All earth connections of a 112.5 kVA transformer meet on this part, at the front of its case floor. Datum: midway between two M6 studs on the floor; x sideways, y to the rear, z up, in mm.

- The studs stand at x ±40 and are 14 mm high.
- Four M8 connections, each removable alone from the front: the core's braid, two site earth cables and the neutral's bond. The braid comes from behind, at x 45, and ends in a ferrule 27 mm square. Allow the same width for every lug.
- Carry 6.8 kA for two seconds between any two connections.
- The floor's front rim is at y −36. Air slots start at y 31 and must stay open.
- A neutral terminal hangs at z 93; keep 25 mm from it.
- Contact faces must stay sound for the unit's life in indoor air.
- 2,000 a year.

Four lugs side by side, with their bolts clear of the floor, call for an upright face on a foot. The bar is a 120 mm long angle of 3 mm copper, laser-cut, bent and tin-plated. Copper carries the fault in a small section, and tin keeps the contact faces from oxidising.

The M8 holes are 30 mm apart, which leaves 3 mm between 27 mm ferrules. They sit 28 mm up, so a ferrule ends 14.5 mm above the floor, just over the 14 mm studs.

The upright is 42 mm high. Past a 9 mm hole it keeps (42 − 9) × 3 = 99 mm², so 6.8 kA is 69 A/mm². Over two seconds that warms the copper by about 50 K.

The foot is 36 mm deep, with 6.6 mm holes for the studs. The upright's back lies 22 mm behind them, 9 mm short of the air slots. The top edge stays 51 mm below the neutral terminal. The free corners are rounded to 5 mm.

The part in CadQuery (millimetres):

```python
"""Earth bar. Four M8 places: the core's strap, the two field earths and the neutral's bond. The origin is under its back."""

import cadquery as cq

CLEAR = {6: 6.6, 8: 9, 10: 11, 12: 13.5}  # ISO 273, medium
STUD_D = 6
PLATE_CORNER = 5
EARTH_L, EARTH_W, EARTH_H, EARTH_T = 120, 36, 42, 3
EARTH_STUDS, EARTH_STUD_Y = 80, -22  # through its foot; they leave the pan flat for forks
EARTH_PLACES, EARTH_PITCH, EARTH_UP = 4, 30, 28  # holes for lugs

# The strip is bent with an inner radius of its own thickness
bar = (
    cq.Workplane("YZ")
    .moveTo(-EARTH_W, 0)
    .lineTo(-2 * EARTH_T, 0)
    .tangentArcPoint((0, 2 * EARTH_T), relative=False)
    .lineTo(0, EARTH_H)
    .lineTo(-EARTH_T, EARTH_H)
    .lineTo(-EARTH_T, 2 * EARTH_T)
    .tangentArcPoint((-2 * EARTH_T, EARTH_T), relative=False)
    .lineTo(-EARTH_W, EARTH_T)
    .close()
    .extrude(EARTH_L / 2, both=True)
)
bar = bar.edges("(|Z and <Y) or (|Y and >Z)").fillet(PLATE_CORNER)
bar = (
    bar.copyWorkplane(cq.Workplane("XY", origin=(0, EARTH_STUD_Y, EARTH_T)))
    .rarray(EARTH_STUDS, 1, 2, 1)
    .hole(CLEAR[STUD_D])
)
bar = (
    bar.copyWorkplane(cq.Workplane("XZ", origin=(0, -EARTH_T, EARTH_UP)))
    .rarray(EARTH_PITCH, 1, EARTH_PLACES, 1)
    .hole(CLEAR[8])
)

result = bar
```
